- Part of a sweeper's lower side frame: it rises from the level sill to the end of the bumper and holds the lower edge of a plastic side panel.
- Datum: the point where its axis meets that of the level sill, a 30 × 30 × 2 mm tube. From there it climbs forward at 22.9°.
- The bumper, 4 mm thick and 33 mm high, ends square to the slope, 569 mm from the datum. It lies 11 to 15 mm outside the axis.
- A panel clip with a captive M6 nut sits on the upper face, 150 mm from the datum. Its cap screw, with a 10 mm head, comes from below.
- Load: a 200 N sideways knock at the bumper's end.
- One per side, 200 a year; road spray.

Taking the same 30 × 30 × 2 mm tube as the level sill lets the two meet wall to wall. The joint is a mitre at half the slope, 11.5°, so both cut faces have the same outline and weld all round. The front end is square, and its outer wall lies in line with the bumper's end.

As a cantilever, with no help from the bumper, 200 N × 569 mm = 114 N·m. Over 1,865 mm³, with the tube's rounded corners, that is 61 MPa, low for S235.

The clip's screw needs a 6.6 mm hole in the upper wall and a 12 mm hole opposite, which lets the head and key through. The head then bears on the inside of the upper wall, and tightening does not crush the tube. Both holes lie on the middle line, so one part serves either side.

CAD program (build123d, mm):

```python
"""Nose sill, drawn level with the datum at the origin; -x is the way up the slope, and +z the upper face."""

from math import acos, atan2, cos, degrees, dist, radians, sin, tan
from build123d import *

CHIN_Z = 372
SILL = 152
SILL_KNEE = 820
SILL_NOSE = 300
SILL_TUBE = 30
KNEE_CLIP = 150


def polar(r, angle, centre=(0, 0)):
    return (centre[0] + r * cos(radians(angle)), centre[1] + r * sin(radians(angle)))


def heading(a, b):
    return degrees(atan2(b[1] - a[1], b[0] - a[0]))


def path(points, closed=False):
    """Straights through (x, y) or (x, y, corner radius)."""
    spots, runs = [Vector(p[0], p[1]) for p in points], []
    for k, p in enumerate(spots):
        r = points[k][2] if len(points[k]) > 2 else 0
        if r:
            a, b = (spots[k - 1] - p).normalized(), (spots[(k + 1) % len(spots)] - p).normalized()
            half = acos(a.dot(b)) / 2
            runs.append([p + a * (r / tan(half)), p + (a + b).normalized() * (r / sin(half) - r), p + b * (r / tan(half))])
        else:
            runs.append([p])
    edges = []
    for k, run in enumerate(runs):
        if len(run) == 3:
            edges.append(Edge.make_three_point_arc(*run))
        ahead = runs[(k + 1) % len(runs)][0]
        if (closed or k < len(runs) - 1) and (ahead - run[-1]).length > 1e-6:
            edges.append(Edge.make_line(run[-1], ahead))
    return Wire(edges)


def side(y=0):
    """The side view at y: sketch x, y are the part's x, z, and it extrudes toward -y."""
    return Plane.XZ.offset(-y)


def rounds(axis, d, start, end, places=((0, 0),), mode=Mode.ADD):
    """Cylinders along an axis; places are the other two coordinates, in the order x, y, z."""
    plane = {"x": Plane.YZ.offset(min(start, end)), "y": side(max(start, end)), "z": Plane.XY.offset(min(start, end))}[axis]
    extrude(Sketch([plane * Pos(*p) * Face(Wire.make_circle(d / 2)) for p in places]), abs(end - start), mode=mode)


def holes(axis, d, start, end, places=((0, 0),)):
    rounds(axis, d, start, end, places, Mode.SUBTRACT)


def clip_holes(axis, wall, places):
    """A screw's hole in the wall of a tube that lies there, and the way for its head through the opposite wall."""
    holes(axis, 6.6, 0, wall, places)
    holes(axis, 12, -wall, 0, places)


def oblong(x, y, w, h, r):
    return [(x + i * w / 2, y + j * h / 2, r) for i, j in ((-1, -1), (1, -1), (1, 1), (-1, 1))]


def box_tube(axis, a, b, wall, start, end):
    """Stock box tube about an axis; a and b lie along the other two, in the order x, y, z."""
    plane = {"x": Plane.YZ.offset(start), "y": side(end), "z": Plane.XY.offset(start)}[axis]
    outer, inner = (path(oblong(0, 0, a - 2 * w, b - 2 * w, 1.5 * wall - w), closed=True) for w in (0, wall))
    extrude(plane * Face(outer, [inner]), end - start)


def at(xz, y):
    return (xz[0], y, xz[1])


SILL_SLOPE = heading((SILL_NOSE, SILL), (SILL_KNEE, CHIN_Z))
SILL_RISE = round(dist((SILL_NOSE, SILL), (SILL_KNEE, CHIN_Z)))

with BuildPart() as p:
    box_tube("x", SILL_TUBE, SILL_TUBE, 2, -SILL_RISE - 4, 20)
    split(bisect_by=Plane((0, 0, 0), z_dir=at(polar(1, SILL_SLOPE / 2), 0)), keep=Keep.BOTTOM)
    clip_holes("z", SILL_TUBE, [(-KNEE_CLIP, 0)])

result = p.part
```
